- Holds a robot's two batteries on its frame; both must come out by hand.
- Datum: axle centre for x (forward) and y (left); z = 0 on the frame's top.
- Power pack, 40 g: 17 × 55 × 19 mm, long side along y, centred at x = -18.5, y = 36.5, on 2 mm hook-and-loop tape. Its leads leave at the right end.
- Logic pack, 23 g: 38 × 30 × 10.5 mm, may swell by 1 mm. Centred at x = -54, y = 24.5; it goes in from the rear.
- Circuit board above it: rear edge at x = -69.5, on four posts with M2 screws at x = -66 and -32, y = 3 and 46. The posts are 14 mm long and stand on this part. Solder pins hang 2 mm below the board and must not touch the pack.
- Screw tips, 2 mm, may stand proud at x = -11 and -18.5, y = 56.
- The robot stands nose up by about 27 degrees.
- Five a year.

One printed piece serves both packs: a 1.2 mm floor, clamped under the four posts, so it needs no screws of its own.

The logic pack slides into a pocket 30.6 mm wide and 11.5 mm high, which leaves room for swelling. The pocket has no floor; the pack lies on the frame. Its 1.2 mm roof ends 2.5 mm below the board and keeps the pins off.

Two fingers, 2 mm thick and 8 mm high, hold the pack by 0.9 mm barbs sloped at 45 degrees both ways, so it snaps in and pulls out. Bent by 0.9 mm over 16.75 mm, they strain by 3 × 2 × 0.9/(2 × 16.75²) = 1 %, which PA12 takes repeatedly. It is printed lying on its floor, so the fingers bend along the layers.

The power pack's cradle has a 12 mm back, on which the pack leans when the robot stands nose up, and a 4.5 mm kerb in front. Its right end is open for the leads. Holes of 2.2 mm clear the screw tips.

CAD program (CadQuery, mm):

```python
"""Battery holder. Pocket and cradle on one floor, in the frame's x and y. The pocket's roof keeps the board's pins off the pack"""

import cadquery as cq

M2_CLEAR = 2.2
BODY_W, BODY_Y = 100, 10
ARM_W = 8
BEARING_YS = (BODY_Y - (BODY_W - ARM_W) / 2, BODY_Y + (BODY_W - ARM_W) / 2)
LUG_SCREW_XS = (-11, -18.5)
BOARD_X = -49
BOARD_Y = 24.5
BOARD_L = 41
POST_DX = 34
POST_DY = 43
HOLDER_T = 1.2  # floor, roof and thin walls of the battery holder, which is clamped under the posts; the pocket's side walls are as thick as the fingers
POSTS = [(sx * POST_DX / 2, sy * POST_DY / 2) for sx in (-1, 1) for sy in (-1, 1)]
PACK_X = -18.5
PACK_Y = 36.5
PACK_W = 17
PACK_L = 55
PACK_H = 19
PACK_PLAY, CRADLE_BACK_H, CRADLE_KERB_H = 0.3, 12, 4.5  # the pack leans on the back, as the body stands nose up
CELL_X = -54
CELL_L = 38
CELL_W = 30
CELL_H = 10.5
CELL_SWELL = 1
FINGER_L, FINGER_H, FINGER_T, FINGER_SLIT, BARB, FOOT_D = 16, 8, 2, 0.8, 0.9, 6
POST_HOLES = [(BOARD_X + x, BOARD_Y + y) for x, y in POSTS]
LUG_HOLES = [(x, y) for y in BEARING_YS for x in LUG_SCREW_XS]

inside, height = CELL_W / 2 + PACK_PLAY, CELL_H + CELL_SWELL
outside, rear, front = inside + FINGER_T, CELL_X - CELL_L / 2, CELL_X + CELL_L / 2 + PACK_PLAY
mouth, root = BOARD_X - BOARD_L / 2, rear + FINGER_L
cradle_w, cradle_l = PACK_W + 2 * PACK_PLAY, PACK_L + PACK_PLAY
from_rear, from_right = (False, True, False), (True, False, False)

holder = (
    cq.Workplane("XY")
    .center(BOARD_X, BOARD_Y)
    .rect(POST_DX + FOOT_D, POST_DY + FOOT_D)
    .extrude(HOLDER_T)
    .edges("|Z")
    .fillet(FOOT_D / 2)
)
holder = holder.union(
    cq.Workplane("XY", origin=(front, BOARD_Y, 0)).box(PACK_X - front, 2 * inside, HOLDER_T, centered=from_rear)
)
holder = holder.cut(cq.Workplane("XY").pushPoints(POST_HOLES).circle(M2_CLEAR / 2).extrude(HOLDER_T))

pocket = cq.Workplane("XY", origin=(mouth, BOARD_Y, 0))
slits = cq.Workplane("XY", origin=(mouth, BOARD_Y, HOLDER_T))
holder = (
    holder.union(pocket.box(front + HOLDER_T - mouth, 2 * outside, height + HOLDER_T, centered=from_rear))
    .cut(pocket.box(front - mouth, 2 * inside, height, centered=from_rear))
    .cut(slits.box(root - mouth, 2 * outside, FINGER_H + 2 * FINGER_SLIT, centered=from_rear))
)

# two fingers, whose barbs give way at 45 degrees both in and out
catch = rear + PACK_PLAY / 2
barb = [(catch - 2 * BARB, inside), (catch - BARB, inside - BARB), (catch, inside)]
fingers = (
    cq.Workplane("XY", origin=(0, BOARD_Y, HOLDER_T + FINGER_SLIT))
    .polyline([*barb, (root, inside), (root, outside), (barb[0][0], outside)])
    .close()
    .extrude(FINGER_H)
    .mirror("XZ", (0, BOARD_Y, 0), union=True)
)
holder = holder.union(fingers)

cradle_y = PACK_Y - PACK_L / 2
holder = (
    holder.union(
        cq.Workplane("XY", origin=(PACK_X, cradle_y, 0)).box(
            cradle_w + 2 * HOLDER_T, cradle_l + HOLDER_T, HOLDER_T + CRADLE_BACK_H, centered=from_right
        )
    )
    .cut(
        cq.Workplane("XY", origin=(PACK_X, cradle_y, HOLDER_T)).box(
            cradle_w, cradle_l, PACK_H, centered=from_right
        )
    )
    .cut(
        cq.Workplane("XY", origin=(PACK_X + cradle_w / 2, cradle_y, HOLDER_T + CRADLE_KERB_H)).box(
            cradle_w, cradle_l + HOLDER_T, PACK_H, centered=from_right
        )
    )
)

# over the tips of the bearing block's screws
holder = holder.cut(cq.Workplane("XY").pushPoints(LUG_HOLES).circle(M2_CLEAR / 2).extrude(HOLDER_T))

result = holder
```
